All cables and air lines of a painting robot enter its purged base through one window. This part closes that window and carries the fittings.

Seen from outside, from the window's centre, x to the right and y away from the wall:
- Window 240 x 172 mm with 20 mm corners. M6 threads at x = 0, ±65, ±130 with y = ±100, and x = ±134 with y = ±30. A flat gasket lies between.
- The flat face ends 115 mm above and below the centre; M8 holes at x = ±159 stay free.
- Cable glands, in line with connectors inside: M32 at (-26, -52), M25 at (-49, -8) and (39, -8).
- Air outlets M25 at (±40, 48); air inlets M12 at (48, -52) and (74, -52). All threads have 1.5 mm pitch and 9 mm length, with lock nuts inside.
- Five M6 studs will be welded to the inner face.
- 0.1 bar inside, solvent vapour outside. 400 a year.

Seven threaded fittings and a gasket share one flat piece, so I make it a plain plate of 4 mm mild steel. That takes welded M6 studs, and with 9 mm fitting threads it leaves 5 mm inside for the lock nuts.

The plate measures 290 x 222 mm with 12 mm corners: 25 mm of land round the window, and clear of the M8 holes. Fourteen 6.6 mm holes take the screws, at most 71 mm apart, so the gasket is pressed evenly.

The laser cuts the outline and screw holes at full size but leaves the ports small. They are then drilled and tapped in a jig, because a thread needs a truer hole than the laser's edge. The narrowest web between ports, at the two air inlets, is 26 - 12 = 14 mm. The plate is tumbled, and painted after the studs are welded on and masked. The seven port threads are masked too, as paint would jam their 1.5 mm pitch.

CAD program (CadQuery, mm):

```python
"""Entry plate."""

import cadquery as cq

CLEARANCE = {3: 3.4, 4: 4.5, 5: 5.5, 6: 6.6, 8: 9, 10: 11, 12: 13.5, 20: 22}


def grid(us, vs):
    return [(u, v) for u in us for v in vs]


PLATE = (290, 222, 12)
PLATE_T = 4
PLATE_SCREWS = grid((-130, -65, 0, 65, 130), (-100, 100)) + grid((-134, 134), (-30, 30))
CONNECTORS = ((-26, -52), 32), ((-49, -8), 25), ((39, -8), 25)  # at, gland
FITTING_THREAD = 12
AIR_INLETS = [(48, -52), (74, -52)]
AIR_OUTLETS = [(-40, 48), (40, 48)]
OUTLET_THREAD = 25

ENTRY_PORTS = (*[(gland, [at]) for at, gland in CONNECTORS], (OUTLET_THREAD, AIR_OUTLETS), (FITTING_THREAD, AIR_INLETS))

length, width, radius = PLATE
result = (
    cq.Workplane("XY")
    .box(length, width, PLATE_T, centered=(True, True, False))
    .edges("|Z")
    .fillet(radius)
)

for d, spots in ((CLEARANCE[6], PLATE_SCREWS), *ENTRY_PORTS):
    result = result.cut(cq.Workplane("XY").pushPoints(spots).circle(d / 2).extrude(PLATE_T))
```
